Twelve of these idler gears go into each robot, 1,200 a year. Each meshes with a sun of 18 teeth, shifted by +0.4, at a centre distance of 33.75 mm, and with a ring of 90 teeth round the same centre; module 1.25, 20 degrees. It turns on a 608 bearing (8 x 22 x 7 mm) on a fixed pin. From the bearing's middle, the carrier's face is 7 mm to one side and a spinning flange 8 mm to the other. The pin has an 11 mm collar on the carrier's side and a circlip on the other, which is fitted last. Each mesh carries up to 560 N, in both directions, at 525 rpm in grease. The planets slide into the ring carrier side first.

Centre distance and sun give 36 teeth, shifted by -0.4 to match. As an idler, each tooth is bent one way by the sun and the other way by the ring. With 10.8 mm of full-height face, 560 / (10.8 × 1.25), times about 3 for the tooth's form, is near 125 MPa. Case-hardened 16MnCr5 bears that and resists wear. The blank is turned, then hobbed and hardened, and the bearing seat is ground.

The gear is 12 mm wide and the bearing sits at its middle, so the tooth forces do not tilt it. The seat, 21.99 mm, ends at a 2.5 mm lip with an 18 mm hole that passes the pin's collar. On the other side the bearing lies 2.5 mm deep, which hides the circlip from the flange.

On the carrier's side the tips are chamfered by 1.2 mm to enter the ring.

The model, in build123d:

```python
"""Planet gear. The origin lies on its axis, 21 mm from the bearing's middle on the flange's side; z points at the carrier."""

import math
from build123d import *

LEAD = 0.5  # lead-in chamfer of seats and shafts
PLANET_BEARING = (8, 22, 7, 12.5)
PLANET_BEARING_Z = 17.5
MODULE, PRESSURE_ANGLE, BACKLASH = 1.25, 20, 0.06
SHIFT = 0.4
PLANET_TEETH = 36
GEAR_Z = 15
GEAR_W = 12
RING_D = 126
TOOTH_LEAD = 1.2
PRESS_PLANET = 0.01
PRESS_RING = 0.09
SIDES = (-1, 1)


def polar(r, degrees):
    return r * math.cos(math.radians(degrees)), r * math.sin(math.radians(degrees))


def tan(degrees):
    return math.tan(math.radians(degrees))


def outline(corners, plane=Plane.XY):
    """A face through corners (u, v), or (u, v, radius) where they are rounded."""
    with BuildSketch(plane) as face:
        Polygon(*[c[:2] for c in corners], align=None)
        for corner in corners:
            if len(corner) > 2:
                fillet(face.vertices().sort_by_distance(corner[:2])[0], corner[2])
    return face.sketch


def half_section(corners):
    """The half section (r, z) of a round piece."""
    return outline(corners, Plane.XZ)


def tooth_flank(teeth, root, tip, thicker, steps=2):
    """Points (radius, half angle) up the involute flank of a tooth."""
    pitch = MODULE * teeth / 2
    base = pitch * math.cos(math.radians(PRESSURE_ANGLE))
    involute = lambda r: math.degrees(math.tan(math.acos(base / r)) - math.acos(base / r))
    half = math.degrees((math.pi * MODULE / 2 + thicker) / (2 * pitch)) + involute(pitch)
    start = max(root, base)
    return [(r, half - involute(r)) for r in (start + (tip - start) * k / steps for k in range(steps + 1))]


def gear(teeth, root, tip, thicker, first=0):
    """An involute wheel, with a tooth at the angle first."""
    flank, step = tooth_flank(teeth, root, tip, thicker), 360 / teeth
    foot = flank[0][1]
    with BuildSketch() as wheel:
        with BuildLine():
            for at in (first + k * step for k in range(teeth)):
                for side in SIDES:
                    ThreePointArc(*[polar(r, at + side * a) for r, a in flank])
                    if root < flank[0][0]:
                        Line(polar(root, at + side * foot), polar(flank[0][0], at + side * foot))
                ThreePointArc(*[polar(tip, at + k * flank[-1][1]) for k in (-1, 0, 1)])
                ThreePointArc(*[polar(root, at + a) for a in (foot, step / 2, step - foot)])
        make_face()
    return wheel.sketch


def spur(teeth, shift, below=1.25, above=1, more=-BACKLASH):
    """Teeth, root, tip and thickness allowance of a wheel with a profile shift."""
    return teeth, MODULE * (teeth / 2 + shift - below), MODULE * (teeth / 2 + shift + above), 2 * shift * MODULE * tan(PRESSURE_ANGLE) + more


PLANET = spur(PLANET_TEETH, -SHIFT)
PLANET_CHAMFER = [(PLANET[2] - TOOTH_LEAD, GEAR_Z + GEAR_W), (PLANET[2], GEAR_Z + GEAR_W - TOOTH_LEAD)]
PLANET_SEAT_R, PLANET_LIP_Z = (PLANET_BEARING[1] - PRESS_PLANET) / 2, PLANET_BEARING_Z + PLANET_BEARING[2]
PLANET_INSIDE = [(PLANET_SEAT_R - 2, GEAR_Z + GEAR_W), (PLANET_SEAT_R - 2, PLANET_LIP_Z), (PLANET_SEAT_R, PLANET_LIP_Z),
                 (PLANET_SEAT_R, GEAR_Z + LEAD), (PLANET_SEAT_R + LEAD, GEAR_Z)]
RING_R = (RING_D + PRESS_RING) / 2

with BuildPart() as planet:
    extrude(Pos(0, 0, GEAR_Z) * gear(*PLANET), GEAR_W, dir=(0, 0, 1))
    revolve(half_section([(0, GEAR_Z), (0, GEAR_Z + GEAR_W), *PLANET_INSIDE]), Axis.Z, mode=Mode.SUBTRACT)
    revolve(half_section([*PLANET_CHAMFER, (RING_R, PLANET_CHAMFER[1][1]), (RING_R, GEAR_Z + GEAR_W)]), Axis.Z, mode=Mode.SUBTRACT)

result = planet.part
```
